- Needed: 100,000 a year, for a carry box whose tray must be visible when shut.
- Datum: rim plane above the body's centre; x forward, y lengthwise, z up, mm.
- Body: rim 158 × 312, up to z 3.5; flat seat x −86 to 90, 326 long. Hinge pins of 7 at x −94.5, z 3, between 4 mm lugs at y ±65, ±92, ±119. Opens 194°.
- Tray: lip top at z 5; arch up to z 36 at x −1.5.
- Carry handle, folding below the top: 152.6 over its legs, 9 thick, reaching 45 forward from a pivot at x 1, z 46; 6 mm pegs with 7.2 barbs.
- Clasp, 54 wide: hook face at z 12.7 unstrained, to be drawn up 1.3; bead ends at x 80.9.
- Padlock: 4 mm shackle at x 83, y ±45.
- Loads: 66 N up at the pegs (50 N in the body, 10 N in the tray, 6 N the box itself), 30 N at the pins, 80 N down at the hook.

It must be clear and yet spring over pins, so it is injection moulded in clarified random-copolymer PP, 1.6 mm thick.

Four knuckles with a 7.3 mm bore wrap the pins. Their 5.8 mm mouths face up, because carrying pulls the pins down. Two braces behind each knuckle tie it to the crown and end 1 mm over the tray's lip, which keeps the tray down.

The crown is 53 mm high. A well in it takes the handle, and its floor dips at the front for the fingers. The peg bearings are closed above, where the pegs pull, and open below. Four ribs, 14 mm deep, lead that pull to the rear wall.

The catch is a rib 2 mm thick and 44 mm long at x 82. Its top at z 14 stands 1.3 mm into the shut hook. The front is recessed 58 mm wide for the clasp, and two pockets hold the padlock eyes.

The part in FreeCAD (millimetres):

```python
"""Lid."""

import FreeCAD as App
import Part
from FreeCAD import Vector
from math import cos, radians, sin, sqrt, tan

LID_WALL = 1.6
TRAY_WALL = 1.5
DRAFT = 1
PLAY = 0.3  # on the diameter of each pivot
SIDES = (-1, 1)
PAST = 5  # how far a cut runs past what it cuts
RIM_Z = 113.5
FLANGE_Z = 110
REAR, FRONT, LENGTH, CORNER_R = -88, 90, 330, 23  # outline of the flange
MIDDLE = (REAR + FRONT) / 2
LOCK_Y = 45
HINGE_X, HINGE_Z, HINGE_Y, LUG_PITCH = -94.5, 113, 92, 27
LUG_T = 4
PIN_D = 7
KNUCKLE_D = 11
MOUTH, KNUCKLE_WRAP = 5.8, 220  # a knuckle's mouth faces up when the lid is shut, away from the load
KNUCKLE_GAP = 0.6  # at each end, since base and lid shrink differently
RELIEF_L, RELIEF_H = 2 * LUG_PITCH + LUG_T + 2, 11  # the skirt is cut away at each hinge
SEAT = 2  # at the rear and the ends the skirt stands this far in, on the flat of the flange
SKIRT_H, SKIRT_DRAFT, SHOULDER_R = 20, 3, 3
CROWN_REAR, CROWN_FRONT, CROWN_L, CROWN_R, CROWN_H, CROWN_DRAFT = -80, 77, 310, 18, 53, 4
BEVEL_H, BEVEL_ANGLE, BEVEL_R = 9, 50, 10
RECESS_X, RECESS_L, LEDGE_H, POCKET_L, EYE_X, EYE_W = 83.2, 58, 9, 12, 83, 6
CATCH_X, CATCH_T, CATCH_L, CATCH_H = 82, 2, 44, 14  # 1.3 into the shut hook: 0.3 takes up play, 1 springs the clasp
WELL_REAR, WELL_FRONT, WELL_L, WELL_R, WELL_REAR_R, WELL_ROUND = -5, 56, 154, 20, 2.5, 0.6
WELL_FLOOR = [(28, 41.2), (46, 33)]  # it dips at the front for the fingers
LID_RIB_T, LID_RIB_H, LID_RIB_Y = 1.2, 14, (66, 74)  # they lead the handle's pull past its bearings to the rear wall
BRACE_X, BRACE_T, BRACE_PITCH, BRACE_GAP = -75.2, 1.6, 17, 1  # two braces behind each knuckle, which end just over the tray's lip and keep it down
GATE_D, GATE_H, LID_GATE_X = 6, 0.6, 10  # the pad opposite a gate
DIMPLE_D, DIMPLE_H = 4, 1.2  # where a sprue is drilled off
PIVOT_X = MIDDLE
PIVOT_H = 46
HANDLE_T = 9
PEG_D = 6
BEARING_ROUND = 1.2  # in the corners where a peg's bearing cuts the floor of the well
TRAY_TOP = RIM_Z + TRAY_WALL


def slope(angle):
    return tan(radians(angle))


def edges_at(shape, z):
    """The edges that lie at that height."""
    return [e for e in shape.Edges if abs(e.CenterOfMass.z - z) < 0.1]


def polyline(points):
    """The edges through points (x, z) of a side profile."""
    return Part.makePolygon([Vector(x, 0, z) for x, z in points]).Edges


def arc(*points):
    """The arc through three points (x, z) of a side profile."""
    return Part.Arc(*[Vector(x, 0, z) for x, z in points]).toShape()


def slab(edges, half):
    """A closed side profile, extruded by `half` each way."""
    face = Part.Face(Part.Wire(edges))
    return face.translated(Vector(0, -half, 0)).extrude(Vector(0, 2 * half, 0))


def pad(x0, x1, length, z0, z1, angle=DRAFT, r=0, y=0, rear_r=None):
    """A block with draft: full size at z0, smaller at z1."""
    if rear_r is None:
        rear_r = r
    inset = abs(z1 - z0) * slope(angle)
    rise = Vector(0, 0, z1 - z0)
    ways = [Vector(-1, 0, 0), Vector(0, -1, 0), Vector(1, 0, 0), Vector(0, 1, 0)]
    corners, rounds = [], []
    for i, (x, corner_r) in enumerate(((x0, rear_r), (x1, r), (x1, r), (x0, rear_r))):
        start, end = ways[i], ways[(i + 1) % 4]
        out = start + end
        centre = Vector(x - out.x * corner_r, y + out.y * (length / 2 - corner_r), z0)
        if corner_r:
            lines = [(centre + w * corner_r, centre + w * (corner_r - inset) + rise) for w in (start, end)]
            rounds.append(Part.makeLine(*lines[0]).revolve(centre, Vector(0, 0, 1), 90))
        else:
            lines = [(centre, centre - out * inset + rise)]
        corners.append(lines)
    sides = []  # in order around the block
    for i in range(4):
        (a, b), (d, c) = corners[i - 1][-1], corners[i][0]
        sides.append(Part.Face(Part.makePolygon([a, b, c, d, a])))
        sides += rounds[i:i + 1]
    caps = [Part.Face(Part.Wire([e for side in sides for e in edges_at(side, z)])) for z in (z0, z1)]
    shell = Part.Shell(sides + caps)
    shell.sewShape()
    if shell.Volume < 0:
        shell.reverse()
    return Part.Solid(shell)


def rib(profile, length, parting, y=0, angle=DRAFT):
    """A slab with a side profile (x, z), cut to be `length` thick at the parting, with draft above and below it."""
    box = profile.BoundBox
    below, above = (
        pad(box.XMin - PAST, box.XMax + PAST, length, parting, z, angle, y=y)
        for z in (min(box.ZMin, parting) - 1, max(box.ZMax, parting) + 1)
    )
    return below.fuse(above).common(profile.translated(Vector(0, y, 0)))


def gate_pad(x, y, z, way):
    """The round pad on the wall opposite a gate; `way` is +1 if it stands up."""
    return Part.makeCone(GATE_D / 2, GATE_D / 2 - GATE_H, GATE_H, Vector(x, y, z), Vector(0, 0, way))


def dimple(x, y, z, way):
    """The hollow that is left where a sprue is drilled off; `way` is +1 if it points up."""
    return Part.makeCone(DIMPLE_D / 2, 0, DIMPLE_H, Vector(x, y, z), Vector(0, 0, way))


def skirt_x(height):
    """The outside of the lid's rear skirt at that height."""
    return REAR + SEAT + height * slope(SKIRT_DRAFT)


def well(grow):
    """The handle's well in the top of the lid; grown by a wall, its underside."""
    (x0, z0), (x1, z1) = WELL_FLOOR
    side = slab(
        polyline([
            (REAR, z0 - grow), (x0, z0 - grow), (x1, z1 - grow), (FRONT, z1 - grow),
            (FRONT, CROWN_H), (REAR, CROWN_H), (REAR, z0 - grow),
        ]),
        WELL_L,
    )
    part = pad(
        WELL_REAR - grow, WELL_FRONT + grow, WELL_L + 2 * grow, CROWN_H, z1 - grow - 1,
        r=WELL_R + grow, rear_r=WELL_REAR_R + grow,
    ).common(side)
    floor = [e for f in part.Faces if f.normalAt(0, 0).z < -0.5 for e in f.Edges]
    outline = [e for e in floor if sum(e.isSame(other) for other in floor) == 1]
    return part.makeFillet(WELL_ROUND + grow, outline)


def lid_body(inset):
    """The lid as a solid; inset by a wall, the room inside it."""
    knee = CROWN_H - BEVEL_H - inset / 2
    crown = pad(CROWN_REAR + inset, CROWN_FRONT - inset, CROWN_L - 2 * inset, 0, knee, CROWN_DRAFT, CROWN_R - inset)
    d = inset + knee * slope(CROWN_DRAFT)
    crown = crown.fuse(
        pad(CROWN_REAR + d, CROWN_FRONT - d, CROWN_L - 2 * d, knee, CROWN_H - inset, BEVEL_ANGLE, CROWN_R - d)
    )
    crown = crown.makeFillet(BEVEL_R - inset, edges_at(crown, knee)).cut(well(inset))
    body = pad(
        REAR + SEAT + inset, FRONT - inset, LENGTH - 2 * (SEAT + inset), 0, SKIRT_H - inset,
        SKIRT_DRAFT, CORNER_R - SEAT - inset,
    )
    body = body.makeFillet(SHOULDER_R - inset, edges_at(body, SKIRT_H - inset))
    # A recess for the clasp, and a pocket over each padlock slot
    body = body.cut(pad(RECESS_X - inset - SKIRT_H * slope(DRAFT), FRONT + PAST, RECESS_L + 2 * inset, SKIRT_H, 0))
    for y, length in ((0, RECESS_L), (-LOCK_Y, POCKET_L), (LOCK_Y, POCKET_L)):
        body = body.cut(pad(WELL_FRONT, FRONT + PAST, length + 2 * inset, SKIRT_H, LEDGE_H - inset, y=y))
    return body.fuse(crown).removeSplitter()


def peg_slot(side):
    """A peg's bearing: closed above, and open below, where the handle lies on the floor of the well."""
    width, low, y = 2 * LID_WALL + BEARING_ROUND, PIVOT_H - HANDLE_T, side * (WELL_L + LID_WALL) / 2
    r = (PEG_D + PLAY) / 2
    left, right = (PIVOT_X - r, PIVOT_H), (PIVOT_X + r, PIVOT_H)
    slot = slab(
        polyline([left, (PIVOT_X - r, low - 1), (PIVOT_X + r, low - 1), right])
        + [arc(right, (PIVOT_X, PIVOT_H + r), left)],
        width,
    )
    return slot.translated(Vector(0, y, 0)).common(
        pad(PIVOT_X - PEG_D / 2 - PLAY, PIVOT_X + PEG_D / 2 + PLAY, width, low, CROWN_H, DRAFT / 2, BEARING_ROUND, y)
    )


axis_x, axis_z = HINGE_X, HINGE_Z - FLANGE_Z
bore = (PIN_D + PLAY) / 2
lips = [(axis_x + s * MOUTH / 2, axis_z + sqrt(bore**2 - MOUTH**2 / 4)) for s in SIDES]
tip, bottom, heel = (
    (axis_x + KNUCKLE_D / 2 * cos(radians(a)), axis_z + KNUCKLE_D / 2 * sin(radians(a)))
    for a in (-KNUCKLE_WRAP, -KNUCKLE_WRAP / 2, 0)
)
root = RELIEF_H + LID_WALL
knuckle = slab(
    [arc(tip, bottom, heel)]
    + polyline([
        heel, (skirt_x(RELIEF_H) + LID_WALL, RELIEF_H), (skirt_x(root) + LID_WALL / 2, root),
        (skirt_x(root), root), lips[1],
    ])
    + [arc(lips[1], (axis_x, axis_z - bore), lips[0])]
    + polyline([lips[0], tip]),
    LUG_PITCH,
)
low, shoulder, knee = TRAY_TOP + BRACE_GAP - FLANGE_Z, SKIRT_H - LID_WALL / 2, CROWN_H - BEVEL_H
brace = slab(  # it runs from the knuckle under the shoulder, and fades into the crown's wall
    polyline([
        (HINGE_X + KNUCKLE_D / 2 + 1, low), (BRACE_X - (knee - low) * slope(DRAFT / 2), low), (BRACE_X, knee),
        (CROWN_REAR + LID_WALL, shoulder), (skirt_x(shoulder) + SHOULDER_R, shoulder),
        (skirt_x(shoulder) + LID_WALL / 2, SKIRT_H - SHOULDER_R), (skirt_x(RELIEF_H), RELIEF_H),
        (HINGE_X + KNUCKLE_D / 2 + 1, low),
    ]),
    BRACE_T,
)

room = lid_body(LID_WALL)
top = CROWN_H - LID_WALL
for s in SIDES:
    for y in LID_RIB_Y:
        room = room.cut(pad(REAR, PIVOT_X + 2 * PEG_D, LID_RIB_T, top, top - LID_RIB_H, y=s * y))

lid = lid_body(0).cut(room)
for s in SIDES:
    lid = lid.cut(pad(REAR - PAST, REAR + PAST, RELIEF_L, 0, RELIEF_H, y=s * HINGE_Y))
    for y in [s * HINGE_Y + k * LUG_PITCH / 2 for k in SIDES]:
        lid = lid.fuse(rib(knuckle, LUG_PITCH - LUG_T - 2 * KNUCKLE_GAP, axis_z, y))
        for k in SIDES:
            lid = lid.fuse(rib(brace, BRACE_T, knee, y + k * BRACE_PITCH / 2, DRAFT / 2))
    lid = lid.cut(peg_slot(s))
    lid = lid.cut(pad(EYE_X - EYE_W / 2, EYE_X + EYE_W / 2, EYE_W, LEDGE_H, LEDGE_H - LID_WALL, y=s * LOCK_Y))

# The catch rib, which the clasp hooks over
catch = pad(CATCH_X - CATCH_T / 2, CATCH_X + CATCH_T / 2, CATCH_L, LEDGE_H, CATCH_H)
catch = catch.makeFillet(CATCH_T / 3, [e for e in edges_at(catch, CATCH_H) if e.Length > CATCH_T])
floor = WELL_FLOOR[0][1]
lid = (
    lid.fuse(catch)
    .fuse(gate_pad(LID_GATE_X, 0, floor - LID_WALL, -1))
    .cut(dimple(LID_GATE_X, 0, floor, -1))
    .removeSplitter()
)

result = lid
Part.show(result)
```
